A turbo pump has six levels of fixed vanes, 9 mm apart. Rings between them set that distance and form the wall round the spinning blades.
- Blades: 65 mm across, already in place when the rings are lowered over them.
- Vanes: each level is two loose half rings, 68.8 mm across and 0.5 mm thick, clamped at the rim.
- Housing: bore 71.00 mm, slid over the finished stack from above. Until then nothing else holds the half rings together.
- Bottom of the stack: a fixed part with a raised rim, 69.0 mm across and 2 mm high, inside a shoulder 70.92 mm across. The first vanes lie on this rim.
- Top: the seventh ring stands directly on the sixth, without vanes between. A wave spring, 66 mm inside and 70 mm outside, presses on it with 110 N.
- All seven should be alike: 2,100 a year.
- High vacuum; no trapped dirt or coating.

The ring measures 8.5 mm between its clamping faces, which with 0.5 mm of vane makes the 9 mm step. Its 66 mm bore passes over the blades and leaves 0.5 mm at their tips.

The loose half rings need holding before the housing arrives. A skirt, 69.1 mm inside and 1.7 mm long, therefore hangs below the lower face. It surrounds the vanes and slips over the 69.0 mm rim beneath. The top of each ring repeats that rim, 2 mm high, so one shape serves all seven places and the stack centres itself.

The skirt must not carry the spring's force. It ends 0.8 mm above the shoulder below it, or 0.3 mm where no vanes lie between, so only the flat faces touch.

The outside is 70.92 mm, and the housing slides on with 0.04 mm all round. I turn the rings from 6061-T6 tube, part them off and face them. The bare metal suits vacuum.

The part in FreeCAD (millimetres):

```python
"""Spacer ring."""

import FreeCAD as App
import Part
from FreeCAD import Vector

C = 0.3  # edge break: a third number in a profile chamfers that corner
STACK_R = 35.46
RING_R = 33
NEST_R, NEST_PLAY, NEST_STEP, NEST_SKIRT = 34.5, 0.05, 2, 1.7  # each spacer ring's skirt goes round the stator halves and the ring below
STAGE = 9
VANE_T = 0.5


def half_section(points):
    corners = [Vector(p[0], 0, p[1]) for p in points]
    outline = []
    for i, p in enumerate(points):
        corner = corners[i]
        if len(p) == 3:
            for neighbour in (corners[i - 1], corners[(i + 1) % len(corners)]):
                outline.append(corner + (neighbour - corner).normalize() * p[2])
        else:
            outline.append(corner)
    return Part.Face(Part.makePolygon(outline + [outline[0]]))


def nested(inner, top):
    """The top of a ring of the stator stack, stepped for the skirt of the next."""
    return [(STACK_R, top - NEST_STEP, C), (NEST_R, top - NEST_STEP), (NEST_R, top, 0.2), (inner, top)]


SPACER_RING = [(RING_R, 0), (NEST_R + NEST_PLAY, 0), (NEST_R + NEST_PLAY, -NEST_SKIRT, C), (STACK_R, -NEST_SKIRT), *nested(RING_R, STAGE - VANE_T)]

result = half_section(SPACER_RING).revolve(Vector(0, 0, 0), Vector(0, 0, 1), 360)
Part.show(result)
```
